Design the plug end of a survey drone's removable arm; one design must serve all four positions. It enters a socket 30 mm deep, 22 mm in bore for the outer 17 mm and narrowing by a cone to 21 mm at 18.5 mm, where it must seal. The socket's end face is the stop, and a nut with a 26.3 mm bore behind a 30.4 mm recess pulls the arm against it. Slots in the socket take 3 mm keys, 13 mm in from that face: one on top, the other at 55, 90, 125 or 160 degrees from it, anticlockwise as one looks into the socket, by position. On the outside follows an aluminium arm tube, 22 mm with a 1 mm wall. A round connector 14.9 mm across and 19 mm long sits flush in the tip, where a groove in it takes the foot of the top key to line up the contacts, and its leads run on into the tube. A rotor lifts 32 N, 237 mm beyond the face. It works outdoors, and 400 are made a year.

Everything here is round about one axis, so it is turned from 6061 tube in two set-ups and then drilled in a jig.

The nose copies the socket's steps with 0.06 mm of clearance: a 21 mm tip, a cone, and a 22 mm land. The O-ring's groove is in the tip, where the ring passes the key slots untouched and is squeezed only at the end. A flange 28.5 mm across and 3 mm thick is trapped between the socket's face and the nut.

Behind it a 26 mm sleeve, 31 mm long, takes the tube inside with a 0.1 mm gap for epoxy. Two M3 threads opposite each other let screws pin the bond in shear.

To serve all four positions, every spigot has five key holes, one on top and one at each code angle; the assembler presses in only two keys, 8 mm long on top to reach the connector's groove and 6 mm long at the code angle. Left open, the three empty holes would lead water round the O-ring, through the 0.05 mm gap about the connector to its contacts, so they are filled with epoxy as the connector is bonded in, and wiped flush, as the land has only 0.03 mm of room all round. The connector stops on a 13 mm ledge. Behind that the bore opens to 19 mm for lightness, and the wall there would see about 17 MPa if the nose alone took 32 N x 237 mm.

The model, in CadQuery:

```python
"""Arm spigot.

z runs from the nose's tip out along the arm, so the socket's end face lies at z = 30; the top is at -x.
STUB_END (that face), KEY_AT and TUBE_SCREW_AT count from the drone's centre.
"""

import math

import cadquery as cq

M3 = 3
LEAD_IN = 0.5
TUBE_D = 22
STUB_END = 158
NOSE_D, NOSE_L, NOSE_BORE, NOSE_LEDGE, NOSE_WAY, NOSE_FIT = 22, 30, 15, (13, 2), 19, 0.06
TIP_D, TIP_L, TIP_CONE = 21, 12.5, 1.5  # the nose's tip carries the O-ring clear over the key slots, and up a cone into its bore
FLANGE_D, FLANGE_L, SLEEVE_D, SLEEVE_L, GLUE_GAP = 28.5, 3, 26, 31, 0.1
RING_AT, RING_W, RING_ROOT = 5, 2, 18.5  # groove for an O-ring 18 x 1.5
KEY_HOLE = 2.97  # two of the five take keys; epoxy fills the others, flush with the land
KEY_AT = 145
CODE_ANGLES = (55, 90, 125, 160)  # each arm's second key stands at its own angle from the first, so that it enters no other arm's socket
TUBE_SCREW_AT = 186
ARM_PLUG_L = 19
NOSE_FROM = STUB_END - NOSE_L


def radial(z, angle=0):
    """A place on the spigot's axis, with z pointing out of it at this angle from the top."""
    a = math.radians(angle)
    return cq.Plane(origin=(0, 0, z), xDir=(0, 0, 1), normal=(-math.cos(a), -math.sin(a), 0))


def spigot_profile():
    r, land, c, seat = (TIP_D - NOSE_FIT) / 2, (NOSE_D - NOSE_FIT) / 2, LEAD_IN, TUBE_D / 2 + GLUE_GAP
    back, end, bore, ledge = NOSE_L + FLANGE_L, NOSE_L + FLANGE_L + SLEEVE_L, NOSE_BORE / 2, NOSE_LEDGE[0] / 2
    outside = [(r - c, 0), (r, 2 * c), (r, RING_AT), (RING_ROOT / 2, RING_AT), (RING_ROOT / 2, RING_AT + RING_W), (r, RING_AT + RING_W), (r, TIP_L),
               (land, TIP_L + TIP_CONE), (land, NOSE_L), (FLANGE_D / 2, NOSE_L), (FLANGE_D / 2, back), (SLEEVE_D / 2, back), (SLEEVE_D / 2, end - c), (SLEEVE_D / 2 - c, end)]
    inside = [(seat + c, end), (seat, end - c), (seat, back), (NOSE_WAY / 2, back), (NOSE_WAY / 2, ARM_PLUG_L + NOSE_LEDGE[1]), (ledge, ARM_PLUG_L + NOSE_LEDGE[1]),
              (ledge, ARM_PLUG_L), (bore, ARM_PLUG_L), (bore, c), (bore + c, 0)]
    return outside, inside


outside, inside = spigot_profile()
part = cq.Workplane("XZ").polyline(outside + inside).close().revolve(360, (0, 0, 0), (0, 1, 0))
for angle in (0, *CODE_ANGLES):
    part = part.cut(cq.Workplane(radial(KEY_AT - NOSE_FROM, angle)).circle(KEY_HOLE / 2).extrude(NOSE_D))
part = part.cut(cq.Workplane("XZ", origin=(0, 0, TUBE_SCREW_AT - NOSE_FROM)).circle(M3 / 2).extrude(SLEEVE_D, both=True))

result = part
```
